- One of four uprights under a short roller conveyor for cartons; 600 a year.
- Heights from the floor. On top: a 110 x 46 mm plate, underside at 455 mm, which bolts to the conveyor.
- Below: a 40 x 40 mm threaded block, top face at 120 mm, for a levelling foot. The foot's M16 stem sticks up through it, by 30 mm or more.
- A 40 x 40 mm cross tie joins it from one side, between 120 and 160 mm.
- Load: a person leaning on one corner, 1,000 N down, or a 200 N knock along the conveyor, taken by one leg.
- Dry hall, floor washed now and then.

Everything that meets this leg is 40 mm square or a flat plate, so a piece of 40 x 40 x 2 mm square tube in S235 does the job. It is sawn square at both ends to 335 mm, the distance from block to top plate, and welded.

The sideways knock asks more of it than the weight. The levelling foot only stands on the floor, so 200 N gives 200 x 455 = 91,000 Nmm at the top plate, or about 26 MPa in the tube. Standing load adds 1,000 / 290 = 3.4 MPa. Both are far below what S235 bears.

The tube must be hollow in any case, because the levelling stem rises into it. The 36 mm inside leaves plenty of room round an M16.

I drill no holes. The block and the top plate close both ends, so washing water stays out, and the tie's end lies against the tube's side for its weld. With its 4 mm corners that side is flat over 32 mm only, so the tie's two upright walls face the rounded corners, and the weld must fill the groove there.

The part in OpenSCAD (millimetres):

```openscad
// Leg. z = 0 is its lower end, on the threaded block, 120 mm above the floor.

$fn = 96;

CHANNEL_TOP = 575;
CHANNEL_H = 110;
LEG = 40;
LEG_BOTTOM = 100;
LEG_PLATE = [110, 46, 10];
LEG_PLUG_T = 20;
LEG_L = CHANNEL_TOP - CHANNEL_H - LEG_PLATE[2] - LEG_BOTTOM - LEG_PLUG_T;
LEG_WALL = 2;
LEG_CORNER_R = 4;

module rounded_rectangle(width, height, r) {
    offset(r = r)
        square([width - 2 * r, height - 2 * r], center = true);
}

// Along +z from z = 0.
module box_tube(width, height, wall, corner_r, length) {
    linear_extrude(height = length)
        difference() {
            rounded_rectangle(width, height, corner_r);
            rounded_rectangle(width - 2 * wall, height - 2 * wall, corner_r - wall);
        }
}

module leg() {
    box_tube(LEG, LEG, LEG_WALL, LEG_CORNER_R, LEG_L);
}

leg();
```
